- The rear and larger of two sheets that form the flat deck of an outdoor load carrier. It comes off for work on drives and batteries, so two people must lift it easily: 35 kg at most.
- Datum: middle of its rear edge.
- It lies on a welded frame whose outer faces are at x ±497 and y 3. Hull rails support it near x ±242, and between them a cross bar at y 620 and bars at its front and rear edges.
- Three ribs of 30 x 30 x 2 mm steel tube, 434 mm long, are welded across its underside between the rails, at y 240, 430 and 830. They are parts of their own, but lift off with it.
- M8 button screws with 14 mm heads go into the frame at y 18 (x 0, ±482), y 620 (x ±482) and y 1034 (x 0, ±482). Welding may shift these threads by a millimetre.
- The front sheet starts at y 1051.
- Load: 300 kg spread over 1.5 m², so 2 kN/m². Rain, mud, boots.
- 120 a year.

Weight and load together give the thickness. At 3 mm a sheet of 1,000 x 1,049 mm weighs 24.7 kg, and 26.9 with its ribs; at 5 mm they would weigh 43 together and miss the limit. The widest strip without support runs from a hull rail to the rim, 220 mm. Under 2 kN/m² it bends with 12 N m a metre, or 8 MPa. Between the rails each rib gathers up to 200 N and ends 25 mm short of the rails' support, so the sheet bends there with 2.5 N m: 56 MPa if only the rib's width of 30 mm takes it. So 3 mm of S235, which yields at 235 MPa, is ample for a spread load. A heavy load on one small foot is another matter and needs a board under it.

The sheet is laser-cut and painted. It covers the frame by 3 mm at the sides and rear, and leaves a 2 mm gap to the front sheet. The corners have a 5 mm radius. The eight screw holes are 10 mm, which gives an M8 screw a millimetre each way for the frame's scatter, and the 14 mm heads still cover them.

The part in OpenSCAD (millimetres):

```openscad
// Main deck.

$fn = 96;

SIDES = [-1, 1];
THIN = 3;
DECK_W = 1000;
DECK_CORNER = 5;
SEAM_Y = 1050;
SEAM_GAP = 2;
SEAM_SCREW = 16;
TUBE = 30;
RIM_INSET = 3;
RIM_Y = RIM_INSET + TUBE / 2;
RIM_X = DECK_W / 2 - RIM_Y;
CROSS_BAR_Y = 620;
DECK_HOLE = 10;  // wide, for the welded frame's scatter
SIDE_SCREW_YS = [CROSS_BAR_Y, SEAM_Y - SEAM_SCREW];
REAR_SCREW_XS = [-RIM_X, 0, RIM_X];
SEAM_BAR_SCREW = [0, SEAM_Y - SEAM_SCREW];
MAIN_SCREWS = concat(
    [for (x = REAR_SCREW_XS) [x, RIM_Y]],
    [for (y = SIDE_SCREW_YS, s = SIDES) [s * RIM_X, y]],
    [SEAM_BAR_SCREW]
);

// Round holes, to be cut from a profile.
module holes(places, d) {
    for (p = places)
        translate(p) circle(d = d);
}

// Rounded rectangle, centred in x, with its low side on y = 0.
module rounded_rectangle(w, h, r) {
    translate([-w / 2 + r, r])
        offset(r = r)
            square([w - 2 * r, h - 2 * r]);
}

module deck() {
    linear_extrude(height = THIN)
        difference() {
            rounded_rectangle(DECK_W, SEAM_Y - SEAM_GAP / 2, DECK_CORNER);
            holes(MAIN_SCREWS, DECK_HOLE);
        }
}

deck();
```
